- A teal accent on the black dome at the back of a toy robot's left track pod. It does no work, but a child will pick at it.
- Datum: the dome's axis, pointing out from the pod; positions are (forward, up) in mm.
- Dome: black ABS, wall 1.5, radius 30 at its base, rounded over to a flat top 12.4 out. It ends 15 forward of the axis and 3 below it.
- Hub: round, 31.6 across, centred at (3, 1), standing 3.1 above the dome's top. It must stay visible all round.
- The dome has two 2.5 mm holes, at (−19, 10) and (7.5, 22), parallel to the axis.
- A 90 N pull must not remove it.
- 100,000 a year.

A painted stripe would need masking on a curved surface, so the accent is its own teal moulding. ABS lets it be cemented to the ABS dome.

It is a curved band 1.1 mm thick that follows the dome with 0.05 mm for cement. Its outer edge has a radius of 26.8 mm, inside the dome's 30. The inner edge, of radius 18.6 mm about (3, 1.5), leaves about 3 mm of black round the hub. The band ends 5.5 mm above the axis and 12.2 mm forward of it, with corners rounded to 1.5 mm. Three upright slots, 2.3 mm wide, let the black show through.

Two 2.4 mm pegs place it and pass right through the dome's wall. Their cemented sides alone give 2 × π × 2.4 × 1.5 = 22.6 mm², so a 90 N pull means about 4 MPa. The mould parts along the band's own curve.

The part in FreeCAD (millimetres):

```python
"""Left fender: x is forward and y up, with the dome's axis at (-14, 27) and its base at z = 0.

It is drawn with z outward and then mirrored, so the finished piece has its outside toward -z.
"""

import math
import FreeCAD as App
import Part
from FreeCAD import Vector

PEG = 2.4
DOME = (-14, 27)
DOME_R = 30
DOME_TOP = 12.4
HUB = (-11, 28)
FENDER_R, FENDER_HOLE, FENDER_FOOT, FENDER_FRONT, FENDER_T = 26.8, 18.6, 32.5, -1.8, 1.2
FENDER_SLOTS, FENDER_PEGS = [(-27.6, 44, 7.2), (-19.8, 49.1, 5.6), (-12.3, 50.4, 4)], [(-33, 37), (-6.5, 49)]


def outline(corners):
    """The lines and arcs of an outline of corners (radius, z[, fillet])."""
    points = [Vector(c[0], 0, c[1]) for c in corners]
    bends = []
    for i, p in enumerate(points):
        if len(corners[i]) < 3:
            bends.append([p])
            continue
        come = (p - points[i - 1]).normalize()
        go = (points[(i + 1) % len(points)] - p).normalize()
        radius = corners[i][2]
        half = math.acos(come.dot(go)) / 2
        reach = radius * math.tan(half)
        middle = p + (go - come).normalize() * (radius * (1 / math.cos(half) - 1))
        bends.append([p - come * reach, middle, p + go * reach])
    edges = []
    for i, bend in enumerate(bends):
        edges.append(Part.LineSegment(bends[i - 1][-1], bend[0]).toShape())
        if len(bend) == 3:
            edges.append(Part.Arc(*bend).toShape())
    return edges


def turned(profile, at=(0, 0)):
    """A profile of corners (radius, z[, fillet]) revolved about the upright through at."""
    face = Part.Face(Part.Wire(outline(profile)))
    return face.revolve(Vector(0, 0, 0), Vector(0, 0, 1), 360).translated(Vector(*at))


def hole(at, d, z0, z1):
    return Part.makeCylinder(d / 2, z1 - z0, Vector(at[0], at[1], z0))


def slot(x, y, length, width, height):
    """An upright slot, length along y over its round ends."""
    r = width / 2
    s = length / 2 - r
    a, b = Vector(x + r, y - s, 0), Vector(x + r, y + s, 0)
    c, d = Vector(x - r, y + s, 0), Vector(x - r, y - s, 0)
    wire = Part.Wire([
        Part.LineSegment(a, b).toShape(),
        Part.Arc(b, Vector(x, y + s + r, 0), c).toShape(),
        Part.LineSegment(c, d).toShape(),
        Part.Arc(d, Vector(x, y - s - r, 0), a).toShape(),
    ])
    return Part.Face(wire).extrude(Vector(0, 0, height))


def dome(depth):
    top = DOME_TOP - depth
    return turned([(0, -1), (DOME_R - depth, -1), (DOME_R - 0.2 - depth, 5.3 - 0.36 * depth, 12 - depth), (22.3 - 0.48 * depth, top, 10.5 - depth), (0, top)], DOME)


def make_right_fender():
    fender = hole(DOME, 2 * FENDER_R, 0, 16)
    fender = fender.cut(hole((HUB[0], HUB[1] + 0.5), 2 * FENDER_HOLE, 0, 16))
    fender = fender.common(Part.makeBox(FENDER_FRONT + 60, 70 - FENDER_FOOT, 16, Vector(-60, FENDER_FOOT, 0)))
    fender = fender.Solids[0]
    # the four upright corners
    fender = fender.makeFillet(1.5, [e for e in fender.Edges if e.BoundBox.ZLength > 15])
    for x, y, length in FENDER_SLOTS:
        fender = fender.cut(slot(x, y, length, 2.3, 16))
    fender = fender.common(dome(-FENDER_T + 0.05))
    fender = fender.cut(dome(-0.05))
    pegs = [hole(at, PEG, 0, 16).common(dome(-0.6)).cut(dome(1.9)) for at in FENDER_PEGS]
    return fender.multiFuse(pegs).removeSplitter()


piece = make_right_fender()

result = piece.mirror(Vector(0, 0, 0), Vector(0, 0, 1))
Part.show(result)
```
